The upper levelling link of a palletizing robot has two steel eyes, 680 mm between centres, and needs a straight member between them. The rear eye is 44 mm across and 22 mm high, the front one 38 mm across and 30 high; the member's axis runs through the middle of the rear eye's height. Each eye gets a round socket 4 mm deep, milled to suit, in which the member is welded. Both eyes are bored only after welding. The link pulls and pushes with up to 3.4 kN when the drives stop hard, and its weight rides on the arm. The robot is built 100 times a year.

Push decides the size, because a long thin member buckles before it yields. A tube puts its steel where it resists that. I choose stock tube of 19.05 x 3 mm in S235, which welds well.

- Buckling load over 680 mm with free ends: π² x 210,000 x 5,040 / 680² = 22.6 kN, more than six times the load.
- Plain stress: 3,400 / 151 = 22.5 MPa.

The rear eye is 22 mm high, so this diameter leaves about 1.5 mm above and below for the weld.

The length is 680 - 22 - 19 + 2 x 4 = 647 mm, sawn square at both ends. Nothing else is machined. The sockets take the ends, and a small error in length or weld shrinkage does no harm, since the boring sets the distance between centres.

The part in FreeCAD (millimetres):

```python
"""Link tube."""

import FreeCAD as App
import Part
from FreeCAD import Vector

FOREARM = 680
EYE_R = 22
LINK_TUBE = (19.05, 3)
TUBE_SOCKET = 4
FRONT_EYE_R = 19


def ring(bore, outside, low, high):
    base = Vector(0, 0, low)
    body = Part.makeCylinder(outside / 2, high - low, base)
    return body.cut(Part.makeCylinder(bore / 2, high - low, base))


def make_link_tube():
    return ring(LINK_TUBE[0] - 2 * LINK_TUBE[1], LINK_TUBE[0], EYE_R - TUBE_SOCKET, FOREARM - FRONT_EYE_R + TUBE_SOCKET)


result = make_link_tube()
Part.show(result)
```
